- Turns the main shaft's rotation into the stroke of a slide that works two switch decks. It must also bar one deck's crank while the other deck is closed.
- Datum: shaft axis, slide in mid-position; x rearward, y up.
- Pinion: 17 teeth, module 1.25, 20°, 11 mm wide. The rack lies on its right; a side plate begins 16 mm from the axis.
- Stroke: ±16.7 mm, stops at ±18.2. Walls above and below at ±47.5. Four Ø4 tie rods, parallel to the posts, cross the slide's plane at (±9.5, ±44).
- Two cam plates lie on the toothed side, from x ±6.5 outward. Ø4 posts at (16, −25.5) and (−16, 25.5) and Ø4 dowels at (11, 19.6) and (−11, −19.6) join them to the rack.
- Cranks: axes at x ±37.5, each with a nose reaching 20 mm. Slide up, the rear nose swings from y −15 to 8; slide down, the front one from 15 to −8.
- Motor stall: 17 N m on the shaft.
- 600 a year.

Teeth, interlock and the seats of both cam plates are in one plate, so their positions can't drift apart.

At stall the teeth take 17 N m / 10.6 mm = 1,600 N. That bends them with about 1,600 / (11 x 1.25 x 0.48) = 240 MPa. 42CrMo4 bar, bought tempered to 30 HRC, carries this and can still be milled, so nothing warps in later hardening. At 600 a year no forming tool is needed.

The plate is 40 mm wide. A crank's nose reaches to 17.5 mm from the middle, so the edge at 20 mm blocks it by 2.5 mm. Each edge has a step 3 mm deep that comes level with the nose only when its own deck may close, and clears it by 0.5 mm.

Two ears carry the posts and end at 29 mm: with 18.2 mm of stroke they stay 0.3 mm off the walls. Beside them the plate ends at 23.5 mm, which keeps it 0.3 mm off the tie rods. The back runs 0.2 mm from the side plate. Holes are reamed 0.02 mm under size for a press fit.

The model, in CadQuery:

```python
"""Rack. While one deck is closed, its edge bars the nose of the other deck's crank; the steps let the noses by."""

from math import pi, radians, tan
import cadquery as cq

PRESS = 0.02  # a hole for a pressed pin is reamed so much under size
MECH_W = 36
SIDE_T = 2
INNER = MECH_W / 2 - SIDE_T
RUN = INNER - 0.2
MODULE = 1.25
BACKLASH = 0.1
PINION_TEETH = 17
RACK_GAPS = 13
PINION_R = MODULE * PINION_TEETH / 2
RACK = (40, 47)
RACK_STEP = 3
RACK_STEP_L = 21.5
RACK_EAR = 3.5
RACK_FACE = PINION_R - MODULE
SLIDE_POST = (16, -25.5)
SLIDE_DOWEL = (11, 19.6)
SLIDE_POSTS, SLIDE_DOWELS = ([(x, y), (-x, -y)] for x, y in (SLIDE_POST, SLIDE_DOWEL))


def outline(points):
    """A polygon; a corner given as (x, y, radius) is rounded."""
    corners = [p[:2] for p in points]
    sketch = cq.Sketch().polygon(corners + corners[:1])
    for x, y, radius in (p for p in points if len(p) == 3):
        sketch.reset().vertices(cq.selectors.NearestToPointSelector((x, y, 0))).fillet(radius)
    return sketch.reset()


pitch, flank = pi * MODULE, tan(radians(20))
wide, narrow = pitch / 4 + BACKLASH / 2 + MODULE * flank, pitch / 4 + BACKLASH / 2 - 1.25 * MODULE * flank
x, y, ear, tip = RACK[0] / 2, RACK[1] / 2, SLIDE_POST[0] - RACK_EAR, SLIDE_POST[1] - RACK_EAR
step = [(x, -RACK_STEP_L, 0.5), (x - RACK_STEP, 1 - RACK_STEP_L, 3.2), (x - RACK_STEP, -1, 3.2), (x, 0, 0.5)]
half = [(ear, -y, 3.2), (ear, tip, 1), (x, tip, 3), *step, (x, y, 1)]
root = RACK_FACE + 2.25 * MODULE

gaps = (
    cq.Workplane("YZ")
    .rarray(pitch, 1, RACK_GAPS, 1)
    .placeSketch(outline([(wide, RACK_FACE), (narrow, root), (-narrow, root), (-wide, RACK_FACE)]))
    .extrude(RACK[0], both=True)
)
rack = (
    cq.Workplane("XY", origin=(0, 0, RACK_FACE))
    .placeSketch(outline(half + [(-u, -v, r) for u, v, r in half]))
    .extrude(RUN - RACK_FACE)
    .cut(gaps)
    .faces(">Z")
    .workplane(origin=(0, 0, 0))
    .pushPoints(SLIDE_POSTS + SLIDE_DOWELS)
    .hole(4 - PRESS)
)

result = rack
```
